- Holds one end of a propeller guard above the floor of a small drone.
- Datum: the post's axis, on top of the floor.
- The floor is 2.5 mm thick, with a 2.2 mm hole on the axis. The guard's underside is 13 mm up; the guard is 2 mm thick, with the same hole.
- Screws to be used: 2 mm, 8 mm long.
- Three motor leads pass on one side, about 3 mm from the axis.
- Worst load: 2 N sideways at the guard, 14 mm above the floor.
- The guard comes off for repairs, indoors.
- Yearly need: 12.

The load is small, so a plain PETG tube will do, printed upright and solid. Printed this way the layers lie across the bending, but the stress at the foot is only 2 × 14 / 12.1 = 2.3 MPa, with 12.1 mm³ as the section modulus of a 5 mm tube with a 1.7 mm bore.

The 5 mm diameter leaves about 0.5 mm to the motor leads. The bore runs right through as a pilot for a thread-forming screw at each end. The upper one enters 6 mm and the lower one 5.5 mm, so in 13 mm their tips stay 1.5 mm apart. A 0.3 mm chamfer at each end leads the screws in. Repeated guard changes wear the upper thread; the post is then replaced.

CAD program (FreeCAD, mm):

```python
"""Inner post."""

import FreeCAD as App
import Part
from FreeCAD import Vector

M2_PILOT = 1.7
POST_D = 5
GUARD_Z = 13
height = GUARD_Z

post = Part.makeCylinder(POST_D / 2, height)
post = post.cut(Part.makeCylinder(M2_PILOT / 2, height + 2, Vector(0, 0, -1)))
hole_rims = [
    e for e in post.Edges
    if isinstance(e.Curve, Part.Circle) and abs(e.Curve.Radius - M2_PILOT / 2) < 1e-6
]
result = post.makeChamfer(0.3, hole_rims)

Part.show(result)
```
